The output shaft of a small reducer runs in two ball bearings. One screw at the shaft's end clamps pulley, bearings and whatever lies between them against a shoulder. Design the piece between the bearings.

- Shaft: 10 mm, ground.
- Bearings: 10 x 26 x 8 mm, sealed. Their facing sides are 26.5 mm apart. A wave washer on the second outer ring, squeezed from 3.2 to 1.4 mm, preloads both with 40 N.
- Only the inner rings may be touched; they reach to 15 mm diameter, where the seals begin.
- The shaft's shoulder on the far side of the first bearing is 13 mm in diameter.
- Clamping force: up to 2,500 N from an M3 screw.
- Speed: 1,140 rpm at most.
- Quantity: 300 a year.

Square ends matter most, since clamping over a skewed one would bend the shaft. Length is less critical: an error of 0.1 mm changes the washer's squeeze by 0.1 / 1.8 = 6 %. I turn a sleeve from C45 bar, 26.5 mm long, and face it at both ends.

I make it 13 mm outside, the same as the shaft's shoulder, so the first inner ring is squeezed between equal faces. That also keeps 1 mm away from the seals. The bore is 10.1 mm, so the sleeve slides over the ground shaft and leaves the centring to the bearings.

Chamfers of 0.3 mm keep burrs off the rings and leave end faces from 10.7 to 12.4 mm, or 31 mm². The full clamping force presses there with 2,500 / 31 = 81 MPa, which C45 carries without hardening.

CAD program (CadQuery, mm):

```python
"""Bearing spacer."""

import cadquery as cq

FLANGE_T = 10
BODY_L = 380
BODY_Y = FLANGE_T
CASE_Y = BODY_Y + BODY_L
SHAFT_D = 10
CASE_WALL = 10
PULLEY_Y = CASE_Y + CASE_WALL
PLATE_T = 6
PLATE_Y = CASE_Y - PLATE_T
REDUCER_L = 90
REDUCER_Y = PLATE_Y - REDUCER_L
NOSE_LIP = 1.6
SHIM_T = 0.5
CARRIER_BEARING = (SHAFT_D, 26, 8)  # 6000-2RS: bore, outside diameter, width
WAVE_H = 1.4
WAVE_Y = PULLEY_Y - NOSE_LIP - SHIM_T - WAVE_H
CARRIER_BEARING_YS = (REDUCER_Y + 60, WAVE_Y - CARRIER_BEARING[2])
SPACER_Y, SPACER_D, SPACER_BORE = CARRIER_BEARING_YS[0] + CARRIER_BEARING[2], 13, SHAFT_D + 0.1
SPACER_L = CARRIER_BEARING_YS[1] - SPACER_Y

d = SPACER_D
bore = SPACER_BORE
length = SPACER_L
edge = 0.3

ring = (
    cq.Workplane("XZ")
    .circle(d / 2)
    .circle(bore / 2)
    .extrude(-length)
    .edges("%CIRCLE")
    .chamfer(edge)
)

result = ring
```
